Design the bracket that joins a gearmotor to the 3 mm acrylic chassis of a small robot; one design should serve left and right, 2,000 a year. Datum: the motor's flat inner face, at the chassis's top, midway between the motor's two mounting holes.

Those holes take M3 screws, 17.5 mm apart on a vertical line centred 15 mm up. A 4 mm peg stands 2 mm out of that face, also 15 mm up and 9.5 mm toward the wheel's axis. The motor's underside is 3.75 mm above the chassis, so screws reach the bracket only from below. The chassis has 3.4 mm holes 8.5 mm outboard, at ±7.5 mm lengthwise, and 3 mm locating holes 0.75 mm inboard, at ±15.8 mm. The wheel runs 29.1 mm outboard, with its axis 20.5 mm to the peg's side, and may push up with 15 N. The axle must sit square without a gauge.

I fold an angle from 1.5 mm mild steel, with its foot under the motor. The wheel's 15 N acts 20.6 mm outside the foot's screws, which is 309 N mm. Across the two holes the foot has 17.6 mm of width left, so the bending stress is about 47 MPa. Twist from the wheel's 20.5 mm offset adds about 23 MPa of shear; the steel yields at 235.

No spanner fits under the motor. The foot therefore has 4.2 mm holes for pressed-in M3 nuts, whose bodies leave 0.75 mm below the case.

The upright runs on past the foot at both ends and down into two tabs, 2.4 mm wide and 2.5 mm deep, that set the axle square. Slits between foot and tabs let the foot fold while the tabs stay straight. The peg has a 4.5 mm hole on either side of the middle, so the same piece fits left and right.

The blank is laser cut, folded once and zinc plated. The lower motor hole starts only 1.5 mm above the bend, so it is drilled after folding.

The part in CadQuery (millimetres):

```python
"""Motor clamp. An angle whose foot lies under the gear case; the case seats on y = 0. It is symmetric, so one serves both sides."""

import cadquery as cq

M3_HOLE = 3.4
CLINCH_HOLE = 4.2  # for M3 self-clinching nuts
TYRE_D = 74
AXLE_Z = TYRE_D / 2
PLATE_TOP = 22
MOUNT_X, MOUNT_PITCH = 20.5, 17.5
PIN_X = -11
CLAMP_T, CLAMP_BEND, CLAMP_L, CLAMP_H = 1.5, 1.5, 34, 26.7
CLAMP_FOOT, CLAMP_FOOT_L, CLAMP_CORNER = 13.5, 26, 2
CLAMP_RELIEF = 3.5  # height of the slits between foot and tabs
TAB_W = 2.4
TAB_H = 2.5
TAB_LEAD = 0.5
CLAMP_AXIS = AXLE_Z - PLATE_TOP
CLAMP_NUT_PITCH, CLAMP_NUT_Y = 15, 8.5
PEG_HOLE = 4.5

section = [
    (-CLAMP_T, 0),
    (CLAMP_FOOT, 0),
    (CLAMP_FOOT, CLAMP_T),
    (0, CLAMP_T),
    (0, CLAMP_H),
    (-CLAMP_T, CLAMP_H),
]
clamp = (
    cq.Workplane("YZ")
    .polyline(section)
    .close()
    .extrude(CLAMP_FOOT_L / 2, both=True)
    .edges(cq.selectors.NearestToPointSelector((0, 0, CLAMP_T)))
    .fillet(CLAMP_BEND)
    .edges(cq.selectors.NearestToPointSelector((0, -CLAMP_T, 0)))
    .fillet(CLAMP_BEND + CLAMP_T)
    .edges("|Z and >Y")
    .fillet(CLAMP_CORNER)
)

# it runs on past the foot, and down into the plate
upright = (
    cq.Workplane("XZ")
    .center(0, (CLAMP_H - TAB_H) / 2)
    .rect(CLAMP_L, TAB_H + CLAMP_H)
    .extrude(CLAMP_T)
    .edges("|Y and >Z")
    .fillet(CLAMP_CORNER)
    .cut(
        cq.Workplane("XZ")
        .center(0, (CLAMP_RELIEF - TAB_H) / 2)
        .rect(CLAMP_L - 2 * TAB_W, TAB_H + CLAMP_RELIEF)
        .extrude(CLAMP_T)
    )
    .edges("|Y and <Z")
    .chamfer(TAB_LEAD)
)

result = (
    clamp.union(upright)
    .copyWorkplane(cq.Workplane("XZ", origin=(0, 0, CLAMP_AXIS)))
    .rarray(1, MOUNT_PITCH, 1, 2)
    .circle(M3_HOLE / 2)
    .cutThruAll()
    .copyWorkplane(cq.Workplane("XZ", origin=(0, 0, CLAMP_AXIS)))
    .rarray(2 * (MOUNT_X + PIN_X), 1, 2, 1)
    .circle(PEG_HOLE / 2)
    .cutThruAll()
    .copyWorkplane(cq.Workplane("XY", origin=(0, CLAMP_NUT_Y, CLAMP_T)))
    .rarray(CLAMP_NUT_PITCH, 1, 2, 1)
    .circle(CLINCH_HOLE / 2)
    .cutThruAll()
)
```
